On a welding jig a 12 mm upright plate, 430 mm wide, locates a tube, and this part fixes it to the table. Take the upright's back face and its middle as datum: five M5 screws come through the upright 65 mm apart, 8 mm above the table, and at each side a 12 mm gusset plate, flush with the upright's edge, sends in three M5 screws 38, 68 and 98 mm behind the datum at the same height. The table has M8 threads 38 and 93 mm behind it, 165 mm to each side, and an air coupling with an M8 stud stands 21 mm behind, 112 mm to one side. Someone may push the tube with 500 N, 440 mm above the table; 200 are needed a year.

Eleven screws enter this foot through its edges, at 8 mm height. Making it 16 mm thick puts them in the middle and leaves 5.5 mm of metal above and below each M5. The same thickness gives the air coupling a full M8 thread.

Its outline follows from the neighbours: 406 mm long, so that it fits between the two gussets, and 113 mm deep, to pass the rear screws by 15 to 20 mm.

The push of 500 N at 440 mm is 220 N m. Tipping over the rear edge, it loads each front M8 screw with about 1.4 kN, which is little for that size.

A plain rectangle with holes is quickest cut by laser from 6061 plate, then drilled and tapped in its face and three edges. A welded foot would distort the upright that locates the work. The cut edges are chamfered, and the plate is anodised.

The model, in CadQuery:

```python
"""Upright foot, where it stands on the jig: the upright's back face is x = 43, its middle y = 212 and the table's top z = 335; behind the upright is -X."""

import cadquery as cq

PITCH = 0.8  # M5
TAP_DRILL = 4.2  # M5
CLEARANCE = 9  # M8
DRILL_POINT = 0.3

TABLE_TOP = 335
WORK_Y = 212
UPRIGHT_FACE = 55
UPRIGHT_HALF = 215
UPRIGHT_THICK = 12
FOOT_BACK = -70
UPRIGHT_BACK = UPRIGHT_FACE - UPRIGHT_THICK
FOOT_THICK = 16
FOOT_HALF = UPRIGHT_HALF - 12
AIR_INLET = (22, 100)

# An M5 x 25 screw's tapped hole, from its mouth along +Z
tap_depth = 25 - UPRIGHT_THICK + 2 * PITCH
pilot_depth = tap_depth + 3 * PITCH
tapped_hole = (
    cq.Workplane("XZ")
    .polyline([
        (0, 0),
        (5 / 2, 0),
        (5 / 2, tap_depth),
        (TAP_DRILL / 2, tap_depth),
        (TAP_DRILL / 2, pilot_depth),
        (0, pilot_depth + DRILL_POINT * TAP_DRILL),
    ])
    .close()
    .revolve(360, (0, 0), (0, 1))
    .val()
)


def tapped(origin, x_dir, way, pitch, count):
    """A row of tapped holes centred on origin, pointing that way."""
    return (
        cq.Workplane(cq.Plane(origin=origin, xDir=x_dir, normal=way))
        .rarray(pitch, 1, count, 1)
        .eachpoint(lambda loc: tapped_hole.moved(loc), True)
    )


foot = (
    cq.Workplane("XY", origin=(FOOT_BACK, WORK_Y - FOOT_HALF, TABLE_TOP))
    .box(UPRIGHT_BACK - FOOT_BACK, 2 * FOOT_HALF, FOOT_THICK, centered=False)
)

# Screws down into the table, and the air inlet
foot = (
    foot.faces(">Z").workplane(origin=(0, 0, 0))
    .pushPoints([(x, WORK_Y + y) for y in (-165, 165) for x in (-50, 5)])
    .hole(CLEARANCE)
    .faces(">Z").workplane(origin=(0, 0, 0))
    .pushPoints([AIR_INLET])
    .hole(8)
)

# Screws from the upright
foot = foot.cut(tapped((UPRIGHT_BACK, WORK_Y, TABLE_TOP + 8), (0, 1, 0), (-1, 0, 0), 65, 5))

# Screws from the gussets
for s in (-1, 1):
    foot = foot.cut(tapped((-25, WORK_Y + s * FOOT_HALF, TABLE_TOP + 8), (1, 0, 0), (0, -s, 0), 30, 3))

result = foot
```
